A construction toy's dinosaur has small forelimbs, and in the kit's walking robot they stay clipped to the gearbox; this is the left one. It is held by an open clip with a 2.95 mm bore, which runs from the gearbox's middle plane out to 3.5 mm, and the gearbox's flat belly lies 2.3 mm above the bore's centre. The limb must stay within the gearbox's half width of 10.5 mm. An eight-year-old pushes it in and pulls it out by hand, so nothing but handling loads it, and its tips must be safe to touch. The yearly need is 100,000.

With only a child's fingers to resist, shape and safety decide this piece. It is a single ABS moulding: a flat claw with a round pin on its inner side.

The pin is 3.0 mm across, 0.05 more than the clip, so the clip's prongs spring open slightly and hold it. It is 3.2 mm long with a 0.3 mm chamfer to start it, and ends 0.3 mm short of the middle plane.

The claw begins where the clip ends, at 3.5 mm, and is 3.9 mm thick. Its outer face at 7.4 mm stays well inside the gearbox's side. Its rounded shoulder rises 2.2 mm above the pin's centre, so it passes the belly with about 0.1 mm. That doesn't stop it turning: the fingers can swing down and round by more than 100° before the claw's other side meets the belly, and only the clip's grip holds them where they are set.

Two short fingers end in flats over 1 mm wide instead of points. The outline has one degree of draft and no undercut, so a simple two-part tool makes it.

The part in build123d (millimetres):

```python
"""Left claw."""

import math
from build123d import *

DRAFT = 1.0
LEAD = 0.3  # lead-in chamfers
FORK_BORE = 3.0
FORK_X = 3.5
CLAW = [(2.4, 1.2, 2), (-1.2, 2.8, 2), (-3.2, -1, 2), (-8.8, -5.6, 1.5), (-8.6, -11.4), (-7.2, -11.4), (-6.4, -9), (-5.2, -11), (-4, -10.4), (-5.2, -6.6, 1), (1.8, -2.6, 2)]
CLAW_X = 7.4  # the claw's outer face, inside the gearbox's side


def at_x(x):
    """Sketch plane across the robot; points are (y, z)."""
    return Plane.YZ.offset(x)


def corners(points):
    """Each corner with its radius, the directions into and out of it, and which way round the outline runs."""
    spots = [Vector(*p[:2]) for p in points]
    sense = math.copysign(1, sum(a.cross(b).Z for a, b in zip(spots, spots[1:] + spots[:1])))
    for k, p in enumerate(points):
        into, out = (spots[k] - spots[k - 1]).normalized(), (spots[(k + 1) % len(spots)] - spots[k]).normalized()
        yield spots[k], p[2] if len(p) > 2 else 0, into, out, sense


def inset(points, by):
    """The outline moved inward, its corner radii following."""
    moved = []
    for spot, radius, into, out, sense in corners(points):
        inward = Vector(0, 0, sense).cross(into + out) / (1 + into.dot(out))
        convex = math.copysign(1, into.cross(out).Z * sense)
        moved.append((spot.X + by * inward.X, spot.Y + by * inward.Y, radius and max(radius - convex * by, 0.25)))
    return moved


def sketch(points, plane):
    """A face from corners (a, b) or rounded corners (a, b, radius)."""
    runs = []
    for spot, radius, into, out, _ in corners(points):
        half = math.acos(max(-1, min(1, into.dot(out)))) / 2
        reach = radius * math.tan(half)
        middle = spot + (out - into).normalized() * radius * (1 / math.cos(half) - 1) if radius else None
        runs.append((spot - into * reach, middle, spot + out * reach))
    edges = []
    for (start, middle, end), following in zip(runs, runs[1:] + runs[:1]):
        if middle is not None:
            edges.append(Edge.make_three_point_arc(start, middle, end))
        edges.append(Edge.make_line(end, following[0]))
    return onto(plane, edges)


def onto(plane, edges):
    """The face that these edges bound, laid on the plane and facing as it does."""
    face = Face(Wire(edges))
    return plane * (face if face.normal_at().Z > 0 else -face)


def tapered(points, plane, amount, draft=DRAFT):
    """The two sections of a drafted extrusion."""
    return [sketch(points, plane), sketch(inset(points, abs(amount) * math.tan(math.radians(draft))), plane.offset(amount))]


def turned(profile):
    """Half section (x, radius) of a body that is revolved about x."""
    return sketch(profile, Plane.XY)


def handed(part, side):
    """Pieces are drawn for the left side; side -1 gives the right one."""
    with BuildPart() as piece:
        add(part)
        if side < 0:
            mirror(about=Plane.YZ, mode=Mode.REPLACE)
    return piece.part


side = 1

with BuildPart() as piece:
    loft(tapered(CLAW, at_x(FORK_X), CLAW_X - FORK_X))
    revolve(turned([(FORK_X, 0), (FORK_X, FORK_BORE / 2), (0.6, FORK_BORE / 2), (LEAD, FORK_BORE / 2 - LEAD), (LEAD, 0)]), Axis.X)

result = handed(piece.part, side)
```
